Inside a burette clamp's barrel, this part joins a sprung plunger to its spring and guides it. The bore is 64 mm long from its closed floor to the cap (the datum). It has four parallel rails on an 8.7 mm circle and a top key 1.4 mm wide, with its inner face 3.4 from the axis. The plunger's 6 mm polypropylene stem enters through a 6.2 mm hole in the cap and ends 5 mm inside, with a flat 2.2 mm above its axis and a small gate stub on its end. The spring is 6.3 mm outside and 5.0 inside, 74.5 long when free, at 0.26 N/mm; it must press with at least 4 N at rest. A peg 4.2 mm thick and 14 long stands on the floor. The plunger needs 31 mm of travel, stays upright, and may hit the cap with an estimated 500 N if let go. 30,000 a year.

Travel and guidance compete for 64 mm of bore. A sleeve 30.5 mm long leaves 33.5 mm of stroke and still guides well. It is 8.5 mm across, with 0.2 mm of play on the rails, and it is moulded with its parting line lengthwise so that the outside stays parallel.

Polypropylene welds to a stem of the same resin. The socket's step is 0.1 mm a side under the stem's size and melts in an ultrasonic weld. Its flat sets the plunger to the keyway.

A 1 mm web carries the spring, which is then 58 mm long and presses with 16.5 × 0.26 = 4.3 N. A 4.2 mm hole in the web clears the gate stub. The pocket behind it is 24.5 mm deep, so it swallows the peg and keeps the spring straight. The keyway's floor lies 3.2 mm from the axis and breaks through into the pocket as a narrow slot; the wall elsewhere is 0.8 to 1 mm, less at the lead-in.

CAD program (OpenSCAD, mm):

```openscad
// Spring seat. It runs on the barrel's rails, with a keyway along its top; the origin lies in the face that stops on the cap.

$fn = 96;
eps = 0.01;

DRAFT = 1;
BORE_DRAFT = 0.6;
PLAY = 0.2;  // of the running fits
SPIGOT_END = 74;
BORE_FLOOR = 10;
BORE_TAPER = 0.5;
KEY_W = 1.4;  // a key along the bore's top keeps the jaw upright
KEY_Z = 3.4;
STEM_D = 6;
TAIL_L = 5;  // the stem's end, welded into the spring seat; a flat sets the jaw to the keyway
TAIL_FLAT = 2.2;
STROKE = 33.5;  // until the spring seat meets the bore's floor
SLEEVE_D = 8.5;
SLEEVE_BORE = 6.5;
SLEEVE_WEB = 1;  // between stem and spring; its hole clears the stem's gate
SLEEVE_HOLE = 4.2;
WELD_LEAD = 1.5;  // the socket's lead-in
WELD_STEP = 0.1;  // the shear joint's interference a side
SLEEVE_L = SPIGOT_END - BORE_FLOOR - STROKE;

// Turns a profile of [radius, x] points about the x axis.
module revolve_x(points) {
    rotate([0, 90, 0])
        rotate_extrude()
            polygon(points);
}

// The socket for the stem, whose step melts in the weld.
module socket() {
    lead = STEM_D / 2 + PLAY / 4;
    step = STEM_D / 2 - WELD_STEP;
    intersection() {
        revolve_x([
            [0, eps], [lead, eps], [lead, -WELD_LEAD], [step, -WELD_LEAD - 0.2],
            [step - TAIL_L * tan(BORE_DRAFT), -TAIL_L], [0, -TAIL_L]
        ]);
        translate([-TAIL_L - 1, -STEM_D, TAIL_FLAT - 2 * STEM_D])
            cube([TAIL_L + 2, 2 * STEM_D, 2 * STEM_D]);
    }
}

// The pocket for the spring, with the web's hole.
module pocket() {
    floor_x = -TAIL_L - SLEEVE_WEB;
    mouth = SLEEVE_BORE / 2 + (SLEEVE_L + floor_x) * tan(BORE_TAPER);
    revolve_x([
        [0, eps - TAIL_L], [SLEEVE_HOLE / 2, eps - TAIL_L], [SLEEVE_HOLE / 2, floor_x],
        [SLEEVE_BORE / 2, floor_x], [mouth, 0.6 - SLEEVE_L], [mouth + 0.2, -SLEEVE_L],
        [mouth + 0.2, -SLEEVE_L - eps], [0, -SLEEVE_L - eps]
    ]);
}

// The keyway's section, widest at its top.
module keyway() {
    height = 2;
    top = (KEY_W + PLAY) / 2;
    bottom = top - height * tan(DRAFT);
    translate([0, KEY_Z - PLAY])
        polygon([[-bottom, 0], [bottom, 0], [top, height], [-top, height]]);
}

difference() {
    translate([-SLEEVE_L, 0, 0])
        rotate([90, 0, 90])
            linear_extrude(SLEEVE_L)
                difference() {
                    circle(d = SLEEVE_D);
                    keyway();
                }
    socket();
    pocket();
}
```
